- Job: turns a robot's lid. A linear actuator pushes this lever, which grips the hinge shaft only through a friction clutch, so that a hand can override the drive.
- Datum: the hinge axis, x forward, z up. To open, the lid's rear edge rises by 75°.
- Actuator: its lower eye is fixed at x −24, z −186.5. It measures 157 mm from eye to eye when drawn in and 207 mm when out. Its 16 mm rod ends in a fork with a 5.95 mm pin and a 6.4 mm slot, whose floor lies 25 mm below the pin.
- Clutch: two dry linings, 45 mm outside, on a sleeve of 35 mm. They clamp this part between them and slip at 3.5 N m.
- Damp air; no grease or paint may reach the linings.

We need 50 a year.

The stroke decides the lever. An eye 39 mm from the hinge, 45° below the rearward horizontal when the lid is shut, asks the actuator for 159.0 mm shut and 206.2 mm open. Both lie inside its 157 to 207 mm.

The fork needs room beside the arm. With the lid open, a straight flank would clear the edge of the slot's floor by only 0.3 mm; if the clutch slips and the actuator runs out to 207 mm, it would foul that edge by 0.2 mm. So the flank that faces the rod is hollowed by two straight cuts, which meet 2 mm deep midway between ring and eye. The edge passes nearer the ring, where the hollow is shallower, and clears it by 1.5 mm with the lid open and by 0.9 mm at 207 mm.

The rest is a flat ring with an arm. I cut it by laser from 6 mm stainless 304, which runs in the 6.4 mm fork and gives the dry linings a face that won't rust and needs no coating. The ring is 45 mm outside, like the linings, with a 35.3 mm bore that turns freely on the sleeve. The laser is too coarse for the pin's hole, which is cut undersize and reamed to 6 H7, so that the 5.95 mm pin turns in it; the part is then degreased.

The clutch limits the load. On the shortest lever of 28 mm, 3.5 N m makes 125 N at the pin, or 3.5 MPa in its hole. The eye keeps 4 mm of metal round the pin. The edges are deburred, so that nothing scores the linings.

The model, in build123d:

```python
"""Lid crank. Lies between the linings of the slip clutch.

Drawn with the lid shut. The origin is on the hinge axis, at half the thickness; X points forward and Y up (the brief's z).
"""

import math
from build123d import *

CRANK_R, CRANK_ANGLE, CRANK_T, CRANK_EYE, CRANK_PIN = 39, 225, 6, 7, 6
CLUTCH_D = 45
CLUTCH_SLEEVE = 35
CRANK_HOLLOW = 2  # depth midway along the flank that faces the rod; clears the floor of the fork's slot


def sin(degrees):
    return math.sin(math.radians(degrees))


def cos(degrees):
    return math.cos(math.radians(degrees))


def polar(radius, degrees):
    return (radius * cos(degrees), radius * sin(degrees))


hub, eye = CLUTCH_D / 2, Vector(polar(CRANK_R, CRANK_ANGLE))
lean = math.degrees(math.acos((hub - CRANK_EYE) / CRANK_R))
ways = [Vector(polar(1, CRANK_ANGLE + turn)) for turn in (-lean, lean)]
hollow = eye * 0.5 + ways[1] * ((hub + CRANK_EYE) / 2 - CRANK_HOLLOW)
with BuildPart() as crank:
    with BuildSketch():
        Circle(hub)
        Polygon(ways[0] * hub, eye + ways[0] * CRANK_EYE, eye + ways[1] * CRANK_EYE, hollow, ways[1] * hub, align=None)
        with Locations(eye):
            Circle(CRANK_EYE)
            Circle(CRANK_PIN / 2, mode=Mode.SUBTRACT)
        Circle(CLUTCH_SLEEVE / 2 + 0.15, mode=Mode.SUBTRACT)
    extrude(amount=CRANK_T / 2, both=True)

result = crank.part
```
